In a motor's feedback unit, a board with magnetic position sensors sits close behind a small generator, whose field must not disturb the sensors. Design the screen between them. Datum: shaft axis, angles anticlockwise from the right, seen from the rear.

The screen lies on the end face of the generator's carrier, 55 mm across outside and 46 mm inside. The generator's end turns stop 1 mm below that face. Three M2.5 screws at radius 25.25 mm, at 30, 150 and 270°, go through the board, 4 mm spacers 5 mm across, and the screen. The board is 58 mm across.

A hub 24.1 mm across turns through the middle, at up to 2,000 rpm. Four thin generator leads come up at radius 19.4 mm, at 140, 180 and 220°, and at radius 16.5 mm, 160°. They must not chafe. We need 5,000 a year.

To lead the stray field aside, the screen has to be soft iron or something close to it. Plain DC01 sheet does that cheaply, and 1 mm keeps it flat between the spacers and the carrier. It is stamped, tumbled to take off the burr, and zinc plated against rust.

The 27 mm bore clears the turning hub by 1.45 mm all round. The outside is 58 mm, like the board. At the carrier's 55 mm, less than 1 mm of metal would be left outside the screw holes; now there is 2.4 mm. The screw holes are 2.7 mm.

The four lead holes lie straight above the places where the leads come up, so the leads need no bend under the plate, where only 1 mm is free. They are 3 mm wide, to take a small rubber grommet each.

The model, in CadQuery:

```python
"""Magnetic shield."""

from math import cos, radians, sin
import cadquery as cq

SLOTS = 18
SLOT_PITCH = 360 / SLOTS
TACHO_HEAD = (0.5, 1.8, 2.7, 19.4, 15.8, 3)
SCREEN_T = 1
SCREEN_BORE = 27
SCREEN_HOLE_D = 3
BOARD_D = 58
BOARD_PCD = 50.5
BOARD_HOLE_D = 2.7
BOARD_ANGLES = (30, 150, 270)
TACHO_ANGLES = (140, 180, 220)


def polar(r, angle):
    return r * cos(radians(angle)), r * sin(radians(angle))


BOARD_HOLES = [polar(BOARD_PCD / 2, a) for a in BOARD_ANGLES]
SCREEN_HOLES = [
    polar(TACHO_HEAD[3], TACHO_ANGLES[0]),
    polar(TACHO_HEAD[4] + 0.7, TACHO_ANGLES[0] + SLOT_PITCH),
    polar(TACHO_HEAD[3], TACHO_ANGLES[1]),
    polar(TACHO_HEAD[3], TACHO_ANGLES[2]),
]  # R, star point, S, T

result = (
    cq.Workplane("XY")
    .circle(BOARD_D / 2)
    .circle(SCREEN_BORE / 2)
    .pushPoints(BOARD_HOLES)
    .circle(BOARD_HOLE_D / 2)
    .pushPoints(SCREEN_HOLES)
    .circle(SCREEN_HOLE_D / 2)
    .extrude(SCREEN_T)
)
```
